A firefighting robot has a welded steel shell. This part closes its front right flank, from nose to knee. Points are on the inner face, in mm: outward from the centre plane, forward of a line 60 mm behind the cannon's pan axis, and up from the ground.

- Front deck's edge: knee (341, 100, 638) to brow (286, 602, 547), then down the nose's corner to (221, 658, 452) and (221, 658, 392).
- Rear neighbour's edge: knee, then (408, 100, 565), then (408, 100, 474).
- Below, the moving track reaches 283 high at 545 forward, and 395 at 100 forward. Keep 60 mm clear for mud.
- A lamp carrier is welded to the inside of the nose's corner, at 426 high.
- Radiant heat, spray and knocks. No edge may cut a hand.
- 60 a year.

Three flat faces can join all the given edges: an upright skirt, a sloping shoulder and an upright corner towards the nose. They meet at one point, 352 mm out and 545 mm forward. I fold all three from one sheet, with the skirt in the middle and a bend on each side. Only the short seam between shoulder and corner is left to weld.

The sheet is 2 mm DC01, which bends cleanly to a 2 mm inner radius, welds to its neighbours and doesn't burn. Where the three faces meet, the bends stop 0.8 mm short, so that the metal doesn't tear or bulge there.

The lower edge rises from 388 mm at the corner to 474 mm at the rear, as the track does below it. It keeps at least 75 mm from the track. At 60 a year, laser and press brake need no tool of their own. The open edges are brushed before painting.

CAD program (CadQuery, mm):

```python
"""Front side right."""

import math
import cadquery as cq

SHELL_T, DECK = 2, 638
DECK_HALF, SKIRT_X, SHOULDER_DROP = 341, 408, 73
KNEE_Y, SLOPE = -100, 10.3
BROW_Y, BROW_HALF, FACE_Y, FACE_HALF, FACE_TOP, FACE_FOOT = -602, 286, -658, 221, 452, 392
CHEEK_Y, CHEEK_FOOT, SKIRT_KNEE_FOOT = -545, 388, 474


def tan(degrees):
    return math.tan(math.radians(degrees))


def fold(panels, inside, thickness, radius, seam=0.05, relief=0.8):
    """Folded sheet. panels: (corners on the inner face, number of the panel that it is bent from); inside: a point on the hollow side.
    Where three panels meet, the bends stop short of the corner by the relief."""
    faces = []
    for corners, _ in panels:
        corners = [cq.Vector(c) for c in corners]
        normal = sum((a.cross(b) for a, b in zip(corners, corners[1:] + corners[:1])), cq.Vector()).normalized()
        faces.append((corners, normal) if normal.dot(corners[0] - cq.Vector(inside)) > 0 else (corners[::-1], -normal))
    sides = [list(zip(corners, corners[1:] + corners[:1])) for corners, _ in faces]
    setbacks, bends = [[seam] * len(s) for s in sides], []
    for child, (_, parent) in enumerate(panels):
        if parent is not None:
            i, j = next(
                (i, j)
                for i, (a, b) in enumerate(sides[parent])
                for j, (c, d) in enumerate(sides[child])
                if (a - d).Length + (b - c).Length < 0.01
            )
            along = (sides[parent][i][1] - sides[parent][i][0]).normalized()
            angle = math.degrees(math.atan2(faces[parent][1].cross(faces[child][1]).dot(along), faces[parent][1].dot(faces[child][1])))
            setbacks[parent][i] = setbacks[child][j] = (radius + thickness * (angle < 0)) * tan(abs(angle) / 2)
            bends.append((parent, i, child, j, along, angle))
    flats = []
    for (_, normal), edges, backs in zip(faces, sides, setbacks):
        lines = [(a + normal.cross((b - a).normalized()) * back, (b - a).normalized()) for (a, b), back in zip(edges, backs)]
        flats.append([p + u * ((q - p).cross(v).dot(normal) / u.cross(v).dot(normal)) for (p, u), (q, v) in zip(lines[-1:] + lines, lines)])
    solids = [
        cq.Solid.extrudeLinear(cq.Face.makeFromWires(cq.Wire.makePolygon(flat, close=True)), normal * thickness)
        for flat, (_, normal) in zip(flats, faces)
    ]
    for parent, i, child, j, along, angle in bends:
        a, b, c, d = (flats[k][n % len(flats[k])] for k, n in ((parent, i), (parent, i + 1), (child, j), (child, j + 1)))
        eased = [relief * (sum((corner - other).Length < 0.01 for corners, _ in faces for other in corners) > 2) for corner in sides[parent][i]]
        start = a + along * (max(0, (d - a).dot(along)) + eased[0])
        end = a + along * (min((b - a).Length, (c - a).dot(along)) - eased[1])
        out = faces[parent][1]
        strip = cq.Face.makeFromWires(cq.Wire.makePolygon([start, end, end + out * thickness, start + out * thickness], close=True))
        pivot, axis = (a - out * radius, along) if angle > 0 else (a + out * (radius + thickness), -along)
        solids.append(cq.Solid.revolve(strip, abs(angle), pivot, pivot + axis))
    return cq.Workplane(obj=solids[0].fuse(*solids[1:], tol=1e-4).clean())


def on_deck(x, y):
    """The point of the deck's inner face above (x, y)."""
    return (x, y, DECK - max(0, KNEE_Y - y) * tan(SLOPE))


def pierce(a, b, plane):
    """Where the line through a and b meets the plane through three points."""
    a, b = cq.Vector(a), cq.Vector(b)
    p, q, r = (cq.Vector(point) for point in plane)
    normal = (q - p).cross(r - p)
    return (a + (b - a) * ((p - a).dot(normal) / (b - a).dot(normal))).toTuple()


CABIN = (0, 0, 300)
SHOULDER_Z = DECK - SHOULDER_DROP
KNEE, SHOULDER_KNEE = (DECK_HALF, KNEE_Y, DECK), (SKIRT_X, KNEE_Y, SHOULDER_Z)
BROW = on_deck(BROW_HALF, BROW_Y)
FACE = [(FACE_HALF, FACE_Y, FACE_TOP), (FACE_HALF, FACE_Y, FACE_FOOT)]
CHEEK_X = FACE_HALF + (BROW_HALF - FACE_HALF) * (CHEEK_Y - FACE_Y) / (BROW_Y - FACE_Y)
CHEEK = pierce((CHEEK_X, CHEEK_Y, 0), (CHEEK_X, CHEEK_Y, 1), (KNEE, BROW, SHOULDER_KNEE))


def make_front_side_left():
    """Shoulder, skirt and the corner of the nose."""
    foot, knee_foot = (*CHEEK[:2], CHEEK_FOOT), (SKIRT_X, KNEE_Y, SKIRT_KNEE_FOOT)
    panels = [
        ([CHEEK, SHOULDER_KNEE, knee_foot, foot], None),
        ([BROW, KNEE, SHOULDER_KNEE, CHEEK], 0),
        ([FACE[1], FACE[0], BROW, CHEEK, foot], 0),
    ]
    return fold(panels, CABIN, SHELL_T, 2)


result = make_front_side_left().mirror("YZ")
```
